This is the front of a small control box with a touch screen. Positions are (across, up) in mm from the front's centre.

- Box section: 150 x 254 mm, corner radius 10.
- Touch panel, fitted from behind: glass 107 x 77, centred at (0, 31); body 135 x 90; screw holes at ±63.5 across and ±34 up from the glass's centre.
- Rocker switch at (-44, 96): snaps into a 19.2 x 22 opening in a 3 mm wall.
- Reset button, M16, at (47, 96).
- Two metal bars behind, with M3 threads at (±33, ±122).
- Side sheets 1 mm thick end at its rear face. Their 2.9 mm tapping screws sit 20 mm behind that face at heights ±111, and 7 mm behind it at -25.
- A 60 mm fan in the rear wall needs an air opening here, in the lower half.
- Knocks must not reach glass or switches.
- 60 a year.

Recesses, a grille, hollows and screw lugs in one piece would suit a mould, but 60 a year won't pay for one. I print it in PA12 powder, which needs neither draft nor supports, and paint it.

The frame is 16 mm deep, so the controls can sit level with its face or below it. The screen's recess is 13 mm deep and the switches' 6 mm. Behind the switches the body is hollowed to a 3 mm wall, which is what the rocker's catches grip.

The panel's screws fall just outside the 120 mm wide recess, where the full depth remains, so their pilot holes can be 10 mm deep.

Below the screen are fourteen slots, 3 mm wide and 78 high. Two solid panels, one of them raised, cover part of them and leave about 19 cm², close to the fan's own opening.

Three lugs on each side reach back inside the side sheets and take their tapping screws. Thin ribs between them keep the sheets' edges in line.

CAD program (build123d, mm):

```python
"""Box bezel."""

from build123d import *

X, Y, Z = Vector(1, 0, 0), Vector(0, 1, 0), Vector(0, 0, 1)


def corners(a, b, centre=(0, 0)):
    return [(centre[0] + i * a, centre[1] + k * b) for i in (-1, 1) for k in (-1, 1)]


CLEAR = {3: 3.4, 4: 4.5, 5: 5.5, 6: 6.6, 8: 9, 10: 11, 12: 13.5}
PILOT = 2.3  # for a tapping screw of 2.9
BOX_D = 270
BOX_W = 150
BOX_H = 254
BOX_R = 10
BEZEL_T = 16
FRAME_T = 10
SHELL_T = 1
SPINE_T = 10
SPINE_BOLTS = 33
SHELL_L = BOX_D - BEZEL_T - FRAME_T
SHELL_BOLTS = corners(102, 111) + [(-115, -25), (115, -25)]
RECESS_W, SWITCH_BAY, SCREEN_BAY, GRILLE_BAY = 120, (79, 112, 6), (-12, 74, 13), (-112, -20, 3)  # from, to, depth
MAINS_SWITCH, RESET_BUTTON, SCREEN_Z, SCREEN_BOLTS = (-44, 96), (47, 96), 31, corners(63.5, 34, (0, 31))


def outline(points, plane=Plane.XY):
    """A polygon; a third number rounds that corner."""
    with BuildSketch(plane) as sketch:
        area = sum(a[0] * b[1] - b[0] * a[1] for a, b in zip(points, points[1:] + points[:1]))
        Polygon(*[p[:2] for p in (points if area > 0 else points[::-1])], align=None)
        for p in points:
            if len(p) > 2 and p[2]:
                fillet(sketch.vertices().sort_by_distance((p[0], p[1], 0))[0], p[2])
    return sketch.sketch


def oblong(x0, x1, y0, y1, radius=0):
    return [(x0, y0, radius), (x1, y0, radius), (x1, y1, radius), (x0, y1, radius)]


def prism(points, start, end, axis="z", mode=Mode.ADD):
    """An outline drawn across an axis (z: x y, x: y z, y: x z) and extruded along it."""
    plane, way = {"z": (Plane.XY.offset(start), Z), "x": (Plane.YZ.offset(start), X), "y": (Plane.XZ.offset(-start), Y)}[axis]
    extrude(outline(points, plane), amount=end - start, dir=way, mode=mode)


def block(x0, x1, y0, y1, z0, z1, mode=Mode.ADD):
    with Locations(((x0 + x1) / 2, (y0 + y1) / 2, (z0 + z1) / 2)):
        Box(abs(x1 - x0), abs(y1 - y0), abs(z1 - z0), mode=mode)


def boss(d, points, way, length, mode=Mode.ADD):
    with Locations(*[Plane(origin=p, z_dir=way).location for p in points]):
        Cylinder(d / 2, length, align=(Align.CENTER, Align.CENTER, Align.MIN), mode=mode)


def drill(d, points, way, depth):
    boss(d, points, way, depth, Mode.SUBTRACT)


def level(points, z=0):
    return [(*p, z) for p in points]


def end_frame(thickness):
    """An end of the box, from z = 0 outward, x across and y up, with the lugs that the shells are screwed to."""
    wide, high, inside = BOX_W / 2, BOX_H / 2, BOX_W / 2 - SHELL_T - 0.1
    with BuildPart() as frame:
        prism(oblong(-wide, wide, -high, high, BOX_R), 0, thickness)
        fillet(frame.edges().group_by(Axis.Z)[-1], 2)
        for side in (-1, 1):
            block(side * inside, side * (inside - 3), BOX_R - high, high - BOX_R, -10, 0)
            for x, y in [p for p in SHELL_BOLTS if p[0] > 0]:
                block(side * inside, side * (inside - 10), y - 4.5, y + 4.5, x - SHELL_L / 2 - 5, 0)
                drill(PILOT, [(side * inside, y, x - SHELL_L / 2)], -side * X, 10)
        drill(CLEAR[3], level(corners(SPINE_BOLTS, high - SPINE_T / 2)), Z, thickness)
    return frame.part


half = RECESS_W / 2
with BuildPart() as bezel:
    add(end_frame(BEZEL_T))
    for low, high, depth in (SWITCH_BAY, SCREEN_BAY, GRILLE_BAY):
        prism(oblong(-half, half, low, high, 3), BEZEL_T - depth, BEZEL_T, mode=Mode.SUBTRACT)
    for low, high, depth in (SWITCH_BAY, GRILLE_BAY):  # hollow from behind
        prism(oblong(-half, half, low, high, 3), 0, BEZEL_T - depth - 3, mode=Mode.SUBTRACT)
    prism(oblong(-54, 54, SCREEN_Z - 39, SCREEN_Z + 39, 2), 0, BEZEL_T, mode=Mode.SUBTRACT)
    with Locations((*MAINS_SWITCH, BEZEL_T / 2)):
        Box(19.4, 22, BEZEL_T, mode=Mode.SUBTRACT)
    drill(16.3, level([RESET_BUTTON]), Z, BEZEL_T)
    prism(oblong(-28, 34, 85, 107, 2), BEZEL_T - SWITCH_BAY[2], BEZEL_T - SWITCH_BAY[2] + 1.5)  # name plate
    with Locations((0, (GRILLE_BAY[0] + GRILLE_BAY[1]) / 2, BEZEL_T / 2)), GridLocations(8, 1, 14, 1):
        Box(3, 78, BEZEL_T, mode=Mode.SUBTRACT)
    prism(oblong(-37, 37, -89, -57, 3), BEZEL_T - GRILLE_BAY[2] - 3, BEZEL_T - 1)  # name plate
    prism(oblong(-33, 33, -45, -26, 3), BEZEL_T - GRILLE_BAY[2] - 3, BEZEL_T - GRILLE_BAY[2])
    prism(oblong(-29, 29, -41, -30, 2), BEZEL_T - GRILLE_BAY[2] - 1.8, BEZEL_T, mode=Mode.SUBTRACT)  # blanked card bay
    drill(PILOT, level(SCREEN_BOLTS), Z, 10)

result = bezel.part
```
